We need the end plate of a small wheel motor. It carries the shaft's rear bearing, and the disc of a holding brake rubs on its outer face.

Measure from the shoulder in the motor housing on which the plate seats; outward is towards the brake. The housing's bore is 70 mm there, with three M3 threads on a 63 mm circle; further in it narrows to 56 mm. The bearing is 8 × 22 × 7 mm and lies from 4 mm outward to 3 mm inward. The motor's sensor board starts 6.8 mm inward. The brake's face must lie 6 mm outward. Its disc is 33 mm across with a 10.5 mm hub, and its three M3 screws stand on a 40 mm circle. Holding torque is 0.5 N m. A motor cable in a 7 mm bush passes 25.5 mm from the axis, 30° anticlockwise from one of the housing's threads as seen from the brake. Eight a year.

The brake disc rubs directly on this plate, and aluminium would score, so it is turned from C45 steel. Rim and bearing seat are cut in one chucking, which keeps the rotor central. The rubbing face is turned last.

The plate is 6 mm thick, as shoulder and brake face require. The bearing needs 7 mm, so a 30 mm boss extends the seat 3 mm inward, leaving 4 mm of wall round it and 3.8 mm to the sensor board. The seat is 7.2 mm deep; its 0.2 mm of end play keeps the plate from clamping the bearing. A 16 mm hole clears the shaft.

The brake's M3 threads go right through. Torque loads the rim screws with only 0.5 / 0.0315 = 16 N between them.

CAD program (build123d, mm):

```python
"""Brake shield, the motor's end plate. z runs inward along the axis: the housing's shoulder is at z = -43, the brake's face at z = -49."""

import math
from build123d import *

PITCH = {3: 0.5, 4: 0.7, 5: 0.8, 6: 1, 8: 1.25, 10: 1.5, 12: 1.75, 16: 1.5}
CLEAR = {3: 3.4, 4: 4.5, 5: 5.5, 6: 6.6, 8: 9, 10: 10.5}
C = 0.5  # lead-in on bores, spigots and shaft ends
Z = Vector(0, 0, 1)


def sin(degrees):
    return math.sin(math.radians(degrees))


def cos(degrees):
    return math.cos(math.radians(degrees))


def circle(d, count, first=0):
    """Points on a bolt circle."""
    return [(d / 2 * cos(first + 360 * k / count), d / 2 * sin(first + 360 * k / count)) for k in range(count)]


def plain(at, along, d, depth, **more):
    """A drilled hole; more: its countersink or reamer."""
    return dict(at=tuple(at), along=tuple(along), d=d, depth=depth, **more)


def tapped(at, along, d, depth, through=False):
    """A tapped hole. A blind one is drilled four pitches deeper than its thread."""
    return dict(at=tuple(at), along=tuple(along), d=round(d - PITCH[d] + 0.01, 1), depth=depth + (1 if through else 4 * PITCH[d]), tap=d, tap_depth=depth, through=through)


SMALL_OD = 22
SMALL_W = 7
SMALL_Z = (-47, -9)
SHIELD_D, SHIELD_SEAT, SHIELD_Z, SHIELD_PCD, LEAD_R, LEAD_HOLE = 70, -43, -49, 63, 25.5, 7
BRAKE_PCD = 40
SHIELD = [(16, SHIELD_Z), (SHIELD_D - 0.06, SHIELD_Z, C), (SHIELD_D - 0.06, SHIELD_SEAT, C), (30, SHIELD_SEAT), (30, SMALL_Z[0] + SMALL_W, C), (SMALL_OD, SMALL_Z[0] + SMALL_W, C), (SMALL_OD, SMALL_Z[0] - 0.2), (16, SMALL_Z[0] - 0.2)]
SHIELD_HOLES = [plain((x, y, SHIELD_Z), Z, CLEAR[3], 7) for x, y in circle(SHIELD_PCD, 3, 30)] + [plain((LEAD_R, 0, SHIELD_Z), Z, LEAD_HOLE, 7)]
SHIELD_HOLES += [tapped((x, y, SHIELD_Z), Z, 3, SHIELD_SEAT - SHIELD_Z, through=True) for x, y in circle(BRAKE_PCD, 3, 60)]


def section(corners):
    """Half the section of a round piece."""
    with BuildSketch() as half:
        Polygon(*[(d / 2, z) for d, z, *_ in corners], align=None)
        for d, z, *edge in corners:
            if edge:
                corner = half.vertices().sort_by_distance((d / 2, z, 0))[0]
                chamfer(corner, edge[0]) if edge[0] > 0 else fillet(corner, -edge[0])
    return Plane.XZ * half.sketch


def place(at, z_dir=Z, x_dir=None):
    return Location(Plane(origin=tuple(at), z_dir=tuple(z_dir), x_dir=None if x_dir is None else tuple(x_dir)))


def bores(holes):
    """What drills, reamers and taps take out."""
    tools = []
    for hole in holes:
        d, depth, sink = hole.get("ream", hole["d"]), hole["depth"], hole.get("countersink")
        corners = [(0, 0), (sink, 0), (d, (sink - d) / 2)] if sink else [(0, 0), (hole.get("tap", d), 0)]
        if hole.get("through"):
            corners += [(hole["tap"], depth), (0, depth)]
        else:
            corners += [(hole["tap"], hole["tap_depth"]), (d, hole["tap_depth"])] if "tap" in hole else []
            corners += [(d, depth), (0, depth + (0 if "angle" in hole else 0.3 * d))]
        tools.append(place(hole["at"], hole["along"]) * Solid.revolve(section(corners).face(), 360, Axis.Z))
    return tools


corners = SHIELD
holes = SHIELD_HOLES

with BuildPart() as piece:
    revolve(section(corners), Axis.Z)
    if holes:
        add(bores(holes), mode=Mode.SUBTRACT)

result = piece.part
```
